Each cabinet door of a roadside transformer is held open against the wind by a flat steel stay. This part stands on the sill; the stay slides past it and catches on it.
- Seat: a 2 mm ledge with a 9 mm hole, reachable from below. The ledge ends 14 mm behind the hole's axis. A bar 6 mm high stands 15.5 mm in front of the axis, and the open stay must pass over it.
- Stay: 8 mm thick, with a slot 8.3 mm wide. While it slides, its underside is 10.5 mm above the ledge.
- At full opening the slot widens to a keyhole 15 x 19 mm. There the stay must drop, hold the door both ways, and lift free by hand. It must never come off the post.
- Load when caught: 2.2 kN sideways, from a 25 m/s gust on the larger door.
- Outdoors, -45 to +40 °C, for decades.
- 600 a year.

The stay needs two levels on one post: a high one to slide on and a low one to rest on when caught. That is a row of diameters, so I turn it from bar. Stainless 304 needs no coating, which the sliding stay would wear off.

The foot is 28 mm across, as wide as the ledge allows behind the axis, to spread the tilting load on thin sheet. It is 6.5 mm high, so the caught stay clears the 6 mm bar by 0.5 mm. Above it a 14 mm step rises 4 mm to the sliding level. It fits the 15 mm width of the keyhole with 0.5 mm at each side, and a 1 mm chamfer leads the keyhole on. The 3 mm of straight side left bears 2200/(14 x 3) = 52 MPa.

The 8 mm neck runs in the slot. It is 8.7 mm long, so a washer on the M6 end keeps the 8 mm stay on without pinching it. This must be a large washer, 18 mm across: a plain M6 one, 12 mm across, would pass through the 15 mm keyhole and let the stay lift off. An M8 end, 12 mm long, goes through the ledge to a nut.

The model, in FreeCAD:

```python
"""Stay post."""

import FreeCAD as App
import Part
from FreeCAD import Vector

WAVE_GAP = 0.7
SHEET = 2
SILL_H = 214
DOOR_GAP = 3
DOOR_Z0 = SILL_H + DOOR_GAP
PIVOT_D = 8
PIVOT_BASE = 2.5
PIVOT_THREAD = (6, 10)
STAY_T = 8
STAY_DROP = 4
STAY_PAD = (60, 16, 3)
STAY_FOOT_D = 28
STAY_STEP_D = 14
STAY_LEAD_IN = 1
STAY_Z = DOOR_Z0 + SHEET + STAY_PAD[2] + PIVOT_BASE
STAY_NECK = STAY_T + WAVE_GAP


def turned(profile):
    """A round piece about z from its half section (r, z)."""
    points = [Vector(r, 0, z) for r, z in profile]
    face = Part.Face(Part.makePolygon(points + points[:1]))
    return face.revolve(Vector(0, 0, 0), Vector(0, 0, 1), 360)


def stepped(z, *steps, edge=0.5):
    """A round piece that rises from z by steps of (diameter, length), chamfered at both ends."""
    skin = []
    for d, length in steps:
        skin += [(d / 2, z), (d / 2, z + length)]
        z += length
    (r0, z0), (r1, z1) = skin[0], skin[-1]
    return turned([(0, z0), (r0 - edge, z0), (r0, z0 + edge), *skin[1:-1], (r1, z1 - edge), (r1 - edge, z1), (0, z1)])


top = STAY_Z - SILL_H
post = stepped(-12, (8, 12), (STAY_FOOT_D, top - STAY_DROP), (STAY_STEP_D, STAY_DROP), (PIVOT_D, STAY_NECK), PIVOT_THREAD)
rims = [e for e in post.Edges if isinstance(e.Curve, Part.Circle) and abs(e.CenterOfMass.z - top) < 0.1]
post = post.makeChamfer(STAY_LEAD_IN, [max(rims, key=lambda e: e.Curve.Radius)])

result = post
Part.show(result)
```
